- Role: joins a pedestal's column to the wider beam support that stands on top of it.
- Datum: column centre, on the column's top face.
- Under it: hollow column 220 (x) by 140 (y), 8 mm wall; four ribs at x = ±78 whose tops reach y = ±94.
- On it: two upright side plates, 8 mm thick, outer faces at y = ±75, standing from x = -121 to 121, with cross plates between them near both ends.
- Load: 1.3 kN m tipping along x at rest, nearly trebled for an instant in an overrun.
- The column would otherwise be closed at the top, and the whole is welded and painted.
- Required: 200 a year.

Column walls and support sides do not line up: their middles are at y = 66 and y = 71. The plate has to carry load across that 5 mm step. Tipping puts roughly 1.3 kN m / 0.22 m = 5.9 kN at one end. Over 5 mm and a 140 mm width, a 12 mm plate sees about 9 MPa, and under 30 in an overrun.

The outline, 246 x 200 with 4 mm corners, follows from the neighbours. Its width covers the rib tops at ±94 and leaves 25 mm beside each support side for a fillet weld. Its length runs 13 mm past the column at each end, so the lower weld has a ledge too.

A 60 mm hole in the middle vents the column. S235 welds to both neighbours; the plate is laser cut and tumbled, with no machining, since the faces that need accuracy are milled on the finished weldment.

The part in FreeCAD (millimetres):

```python
"""Shelf plate."""

import FreeCAD as App
import Part
from FreeCAD import Vector

SHELF_L, SHELF_W, SHELF_T = 246, 200, 12

plate = Part.makeBox(SHELF_L, SHELF_W, SHELF_T, Vector(-SHELF_L / 2, -SHELF_W / 2, 0))
corners = [e for e in plate.Edges if abs(e.CenterOfMass.z - SHELF_T / 2) < 1e-6]
plate = plate.makeFillet(4, corners)
plate = plate.cut(Part.makeCylinder(30, SHELF_T + 2, Vector(0, 0, -1)))  # vents the column

result = plate
Part.show(result)
```
